Please design the small wheel that supports a rubber track between sprocket and idler on a sewer crawler. We use 360 a year.

Everything is measured from the track's middle plane. The frame plates' inner faces are at ±47 mm. The axle is fixed and carries two 6004 bearings (42 mm outside, 12 mm wide), whose inner faces are at ±24 mm. A 42 × 8 mm seal goes outside each bearing, 1 mm away from it. The space between the seals is filled with oil, and the axle's collar there is 25 mm across.

The track's inner face runs 45 mm from the axle. Two rows of guide horns stand 18 mm high on it, with their inner faces at ±16 mm; the wheel runs between them.

On a stone one wheel may carry the whole track's load, 3 kN. It turns at up to 60 r/min, under water with grit.

The wheel is a spool: a rim between the horns and a slim hub under them. It is turned and bored from C45 bar and painted outside.

The rim is 90 mm in diameter and 28 mm wide, 2 mm clear of the horns at each side, with 1.5 mm chamfers to lead them in. The hub is 52 mm across, so a horn 18 mm high passes it with 1 mm to spare. It ends at ±45 mm, 2 mm from the frame.

Each end has one bore of 41.98 mm, 21 mm deep. It holds bearing, gap and seal (12 + 1 + 8 mm) in a single cut, and the wall over it is 5 mm. The bearings stand on shoulders at ±24 mm. Between these the bore is 37 mm, which leaves room for oil round the axle's collar. A 3 kN load puts 1.5 kN on each bearing, well within a 6004's static rating of about 5 kN.

The model, in build123d:

```python
"""Roller. Runs between the track's horns on two 6004 bearings, in oil between two seals."""

from build123d import *

SEAT_UNDER = 0.012
RIM_W = 28
ROLLER_R = 45
ROLLER_HALF = 45
ROLLER_SEAT = 24
B6004 = (20, 42, 12)


def profile(*corners):
    """A half section to revolve about z, through corners (radius, z), (radius, z, chamfer) or (radius, z, 0, fillet)."""
    points = []
    for before, here, after in zip(corners[-1:] + corners[:-1], corners, corners[1:] + corners[:1]):
        at = Vector(here[0], 0, here[1])
        points += [at + (Vector(c[0], 0, c[1]) - at).normalized() * here[2] for c in (before, after)] if len(here) == 3 else [at]
    face = Face(Wire.make_polygon(points))
    for r, z, _, radius in (c for c in corners if len(c) == 4):
        face = face.fillet_2d(radius, [face.vertices().sort_by_distance((r, 0, z))[0]])
    return face


seat, rim, end = B6004[1] / 2 - SEAT_UNDER, RIM_W / 2, ROLLER_HALF
half = [(seat - 2.5, ROLLER_SEAT), (seat, ROLLER_SEAT), (seat, end, 0.6), (26, end, 0.6), (26, rim), (ROLLER_R, rim, 1.5)]
with BuildPart() as part:
    revolve(profile(*half, *[(c[0], -c[1], *c[2:]) for c in reversed(half)]), Axis.Z)

result = part.part
```
